Backbone of the enclosed vertical slide in a printer. Measure x from the motor end of the side covers, y from the centreline, z from the mounting face.

- Rail: 15 mm wide, 10 mm high, from x = 13 to 438, its foot at z = 5, M3 screws at 40 mm pitch.
- Two carriages, 32 mm wide and 42 mm long, run on it from z = 9 up. Each can push sideways with 1.5 kN.
- Beyond y = ±16 the slider passes at z = 19.5, out to its sides at y = ±18.
- End blocks meet it at x = 10 and 441, each with a tongue 34.9 mm wide and 2 mm long between z = 6.5 and 15, and M4 screws at y = ±22, z = 14. Screw thrust: 500 N.
- Side covers lie against it, 53 mm apart.
- The plate behind has M4 threads at x = 70, 230 and 380, y = ±22.
- A home switch sits at x = 423, y = 22; its lead leaves backwards at x = 403.
- Four a year.

The rail must stay straight under 1.5 kN from the side, so it sits in a groove and does not rely on its screws. I mill the base from aluminium 6061-T6 flat bar, 431 mm long and 53 mm wide, and anodise it.

The groove is 15.06 mm wide and 1.5 mm deep. Over one carriage's length its shoulder sees 1,500 / (42 × 1.5) = 24 MPa. Eleven M3 threads go through the floor below it.

Two ribs, 9 mm wide, leave a 35 mm trough. The carriages clear them by 1.5 mm each side, and the end blocks' tongues register between them. The ribs stop at 19 mm, half a millimetre under the slider's edges. They are thick enough to take the mounting screws from top to bottom, the M4 end threads, and the switch with its lead hole.

The model, in CadQuery:

```python
"""Z module base."""

import cadquery as cq

PITCH = {3: 0.5, 4: 0.7}  # ISO metric coarse
CLEARANCE = {4: 4.5}  # ISO 273, medium
SLOT_PLAY = 0.06  # of a rail or tongue between milled shoulders

MODULE_W = 56
COVER_T = 1.5
INNER_W = MODULE_W - 2 * COVER_T
RAIL_SEAT, FLOOR_T, RIB_W, RIB_H = 5, 6.5, 9, 19
TROUGH_W = INNER_W - 2 * RIB_W
RIB_Y, TIE_Z = (INNER_W - RIB_W) / 2, 14
SPIGOT_L = 10
RAIL_W = 15
RAIL_PITCH = 40
RAIL_INSET = 13
SWITCH_IN = 28
SWITCH_LEAD_IN = 48
LEAD_BUSH_D = 5.5

length = 451
mounts = (70, 230, 380)
body_length = length - 2 * SPIGOT_L
rail_count = int((length - 2 * RAIL_INSET - 12) // RAIL_PITCH) + 1


def tap(body, spots, d, depth):
    """A blind thread is drilled three pitches deeper at its core size."""
    pitch = PITCH[d]
    return (
        body.pushPoints(spots).hole(d, depth)
        .pushPoints(spots).hole(round(d - pitch, 1), depth + 3 * pitch)
    )


middle = cq.Workplane("XY", origin=(length / 2, 0, RIB_H))
top = cq.Workplane("XY", origin=(0, 0, RIB_H))

part = (
    cq.Workplane("XY", origin=(length / 2, 0, 0))
    .box(body_length, INNER_W, RIB_H, centered=(True, True, False))
    .copyWorkplane(middle)
    .rect(body_length, TROUGH_W).cutBlind(FLOOR_T - RIB_H)  # locates the blocks' tongues
    .copyWorkplane(middle)
    .rect(body_length, RAIL_W + SLOT_PLAY).cutBlind(RAIL_SEAT - RIB_H)  # locates the rail
)

# rail
part = part.rarray(RAIL_PITCH, 1, rail_count, 1).hole(3)

# mount
part = (
    part.copyWorkplane(top)
    .pushPoints([(x, y) for x in mounts for y in (-RIB_Y, RIB_Y)])
    .hole(CLEARANCE[4])
)

# bearing block and end block
tie_spots = [(-RIB_Y, TIE_Z), (RIB_Y, TIE_Z)]
for end in ("<X", ">X"):
    part = tap(part.faces(end).workplane(origin=(0, 0, 0)), tie_spots, 4, 11)

# switch
part = tap(part.copyWorkplane(top), [(length - SWITCH_IN, RIB_Y)], 3, 7)

# switch lead
part = part.pushPoints([(length - SWITCH_LEAD_IN, RIB_Y)]).hole(LEAD_BUSH_D)

result = part
```
